Two of these bladed discs work in each turbo pump, 600 a year in all. They strike gas molecules downward, at 90,000 rpm, in high vacuum.

Heights from the underside of the disc's hub:
- Shaft: steel, 14.04 mm in diameter. The disc must sit tight on it without a key.
- The discs are clamped in a pack at 9 mm pitch. The neighbours' hubs have a radius of 10 mm.
- A fixed vane ring fills the height from 1 to 4.2 mm, from radius 14 outward. Its vanes begin at radius 17.5. The next ring starts at 10 mm.
- The surrounding wall has a radius of 33 mm.
- Rotation is clockwise seen from the inlet above.
- Keep at least 0.7 mm to the vane rings and 0.4 mm to the wall.

Speed decides the material. A straight blade from radius 17 to 32.5 pulls at its root with ρω²(R² − r²)/2 = 96 MPa, and the bore carries more. I take 7075-T6 for its strength at low weight, turn the blank and mill the blades on five axes. The bore's strength and its grip at speed need a spin test.

The 18 blades are 0.8 mm thick and stand at 30° to the disc's plane, upper edge ahead, so they strike the gas downward. They stand between 5 and 9 mm, which leaves 0.8 mm to the vanes below, 1 mm to the ring above and 0.5 mm to the wall. At the root the gap between blades is 2.2 mm, so a 2 mm cutter passes. The solid web out to radius 17 covers the vane ring's open eye.

The bore is honed to 14 mm, 0.04 mm tight. Heating by 130 °C opens it by only about 0.04 mm, so the shaft must be chilled as well.

CAD program (CadQuery, mm):

```python
"""Upper disc."""

import cadquery as cq

C = 0.3  # edge break
STAGE = 9
TIP_R = 32.5
BLADE_T = 0.8
BLADE_Z = 5
HUB_R = 10
UPPER_BLADES = (18, 30, 17, 4)
SHAFT_R = 7


def bladed(count, angle, root, height):
    """A rotor disc; it turns clockwise seen from the inlet, with the upper edge of each blade ahead."""
    blade = (
        cq.Workplane("XY")
        .box(TIP_R, 20, BLADE_T)
        .rotate((0, 0, 0), (1, 0, 0), -angle)
        .translate((TIP_R / 2 + 2, 0, BLADE_Z + height / 2))
        .intersect(
            cq.Workplane("XY", origin=(0, 0, BLADE_Z)).circle(TIP_R).circle(root - 1).extrude(height)
        )
    )
    blades = (
        cq.Workplane("XY")
        .polarArray(0, 0, 360, count)
        .eachpoint(lambda loc: blade.val().moved(loc))
    )
    disc = (
        cq.Workplane("XZ")
        .polyline([
            (SHAFT_R + C, 0),
            (HUB_R, 0),
            (HUB_R, BLADE_Z),
            (root, BLADE_Z),
            (root, STAGE),
            (SHAFT_R + C, STAGE),
            (SHAFT_R, STAGE - C),
            (SHAFT_R, C),
        ])
        .close()
        .revolve(360, (0, 0, 0), (0, 1, 0))
    )
    return disc.union(blades)


result = bladed(*UPPER_BLADES)
```
